- The moving nut of a friction pivot: a spring pushes it, and it pulls on a screw.
- It slides in a plastic channel 12.3 mm square and 8.5 long, closed at its inner end. At the outer end a shoulder, the datum, stops it; the shoulder's opening is 5.5 wide.
- A spring 5.2 across comes through that opening and bears on it with 6 N when the nut is 1 from the shoulder, and 9.2 N at the shoulder. Unloaded, the spring holds it 2.8 away.
- An M3 stainless screw with a locking patch enters along the channel's axis, its tip 5.9 beyond the shoulder.
- The screw is turned to set the friction, and the nut must not turn with it.
- Strong magnets with steel backing stand 1.7 behind the closed end.
- Made by hand-fed machines, 4,000 a year.

Magnets stand close behind, and a steel nut would be drawn towards them and upset the spring's setting. Brass isn't, and it taps cleanly.

The locking patch tries to turn the nut whenever the screw is adjusted. A 12 mm square in the 12.3 channel resists this on broad plastic faces and still slides. The same square overlaps the 5.5 opening by over 3 mm on both sides, so it lands firmly on the shoulder.

It is 5 thick. With the spring unloaded, 8.5 - 2.8 = 5.7 is free in the channel, so the nut fits with 0.7 to spare. In its working place 4.9 mm of thread is engaged, 1.6 screw diameters.

12 x 5 is a stock flat bar. Each plate is sawn off square, drilled and tapped M3 through the middle in a jig, then tumbled.

The part in CadQuery (millimetres):

```python
"""Nut plate. The spring bears on z = 0."""

import cadquery as cq

SCREW_D = 3
NUT_W = 12
NUT_T = 5

result = (
    cq.Workplane("XY")
    .rect(NUT_W, NUT_W)
    .extrude(-NUT_T)
    .faces(">Z")
    .workplane()
    .hole(SCREW_D)
)
```
